On top of a tiller, an operator needs two joysticks and a key switch from above, and an emergency stop at the left-hand side. All four fit standard 22 mm panel holes, and each has a contact block 30 mm square that reaches 42 mm behind the panel's inner face. The housing stands on a steel plate of 120 × 180 mm, the longer side across the tiller, and is held from below by four M4 screws at 100 × 160 mm. The cable enters through that plate. Gloved hands, stone dust and splashes are normal, and 40 housings are made a year.

At 40 a year a mould would never pay for itself, so the housing is printed in PA12 powder, which is tough and needs no supports inside. Walls are 3 mm thick, thinning to 2.2 mm along the rounded top edge, and the outline follows the plate.

It is 70 mm high. The upper contact blocks end 25 mm above the plate, which leaves a space for the wires. The stop's block comes in from the side at mid-height and ends 20 mm short of the nearest joystick's. The joysticks are 52 mm apart.

The four panel holes are 22.3 mm. In each corner a 14 mm post runs the full height and merges with the walls. Its foot has a 5.6 mm hole, 10 mm deep, for a heat-set M4 insert, because screws cut straight into nylon would wear when the housing is opened for service. A 5 mm hole would be about 0.6 mm too tight for the usual M4 insert, and 5.6 mm still leaves 4.2 mm of post around it. The outer edges are rounded for the hands.

The foot has no seal of its own, and on the bare plate it would let splashes and stone dust creep in to the contacts. So a 3 mm bead of neutral-cure silicone goes round the rim and the feet of the posts before the housing is screwed down, and a fresh one each time it has been opened.

The part in CadQuery (millimetres):

```python
"""Console. Its rim and the feet of its posts are bedded on the plate in neutral-cure silicone."""

import cadquery as cq

M4 = 4
CONSOLE_L = 120
CONSOLE_W = 180
CONSOLE_H = 70
CONSOLE_WALL = 3
CONSOLE_SCREWS = (100, 160)
PANEL_HOLE = 22.3
JOYSTICKS, KEY_SWITCH = [(20, -10), (20, 42)], (-26, 30)

wall = CONSOLE_WALL
posts = (
    cq.Workplane("XY")
    .rarray(*CONSOLE_SCREWS, 2, 2)
    .circle(14 / 2)
    .extrude(CONSOLE_H - wall)
)
cavity = (
    cq.Workplane("XY")
    .rect(CONSOLE_L - 2 * wall, CONSOLE_W - 2 * wall)
    .extrude(CONSOLE_H - wall)
    .edges("|Z")
    .fillet(14 - wall)
    .cut(posts)
)
console = (
    cq.Workplane("XY")
    .rect(CONSOLE_L, CONSOLE_W)
    .extrude(CONSOLE_H)
    .edges("|Z")
    .fillet(14)
    .faces(">Z")
    .edges()
    .fillet(5)
    .cut(cavity)
)
# for heat-set inserts
console = (
    console.copyWorkplane(cq.Workplane("XY"))
    .rarray(*CONSOLE_SCREWS, 2, 2)
    .circle((M4 + 1.6) / 2)
    .cutBlind(10)
)
console = (
    console.copyWorkplane(cq.Workplane("XY", origin=(0, 0, CONSOLE_H)))
    .pushPoints([*JOYSTICKS, KEY_SWITCH])
    .hole(PANEL_HOLE, 2 * wall)
)
console = (
    console.copyWorkplane(cq.Workplane("XZ", origin=(0, -CONSOLE_W / 2, 0)))
    .pushPoints([(0, CONSOLE_H / 2)])
    .hole(PANEL_HOLE, 2 * wall)
)

result = console
```
